- Holds the two side walls of a jaw crusher's frame apart and square at the upper rear.
- Walls: 50 mm plate, 1000 mm between their inner faces, from z 40 to 1480 above the foundation. Their rear edges are 745 mm behind the shaft.
- Two horizontal ribs, 30 mm thick and 150 mm wide, join its front face 220 mm apart.
- It also stores the machine's setting shims on its rear face: up to six, each 10 mm thick and about 15 kg. They have slots for 36 mm bolts, 540 mm apart.
- No crushing force is led through it on purpose.
- Yearly need: 40. Outdoors.

With no main load to carry, this is a stiffness part, and a plain plate across the frame will do. I take S355, 1000 × 320 × 40 mm, flame cut to the clear width and welded to both walls. The height leaves 35 mm of plate above and below the two ribs, so there is room to weld them on both sides.

The shims set the two holes: 540 mm apart at mid-height, tapped M36 right through. The bolt size comes from the shims' slots and not from the load, since six shims weigh only 90 kg. The 40 mm plate gives a thread longer than the bolt's diameter, so no nuts are needed on the front face, which is hard to reach between the ribs. The holes are tapped in the welded frame.

The part in build123d (millimetres):

```python
"""Rear tie. Tapped for the two bolts that the spare shims hang on.

x runs across the frame from its middle, y up from the tie's lower edge, and z forward from its rear face.
"""

from build123d import *

SIDES = (-1, 1)                             # either side of the middle
INSIDE = 500
PLATE_T = 40
TIE_H = 320
DRAW_Y = 270
STOW_BOLT = (36, 110)
CUT = Mode.SUBTRACT
STOW_HOLES = [(s * DRAW_Y, TIE_H / 2) for s in SIDES]
height = TIE_H
thickness = PLATE_T
holes = [(*place, STOW_BOLT[0]) for place in STOW_HOLES]
width = 2 * INSIDE

with BuildPart() as plate:
    with BuildSketch():
        Rectangle(width, height, align=(Align.CENTER, Align.MIN))
        for across, up, d in holes:
            with Locations((across, up)):
                Circle(d / 2, mode=CUT)
    extrude(amount=thickness)

result = plate.part
```
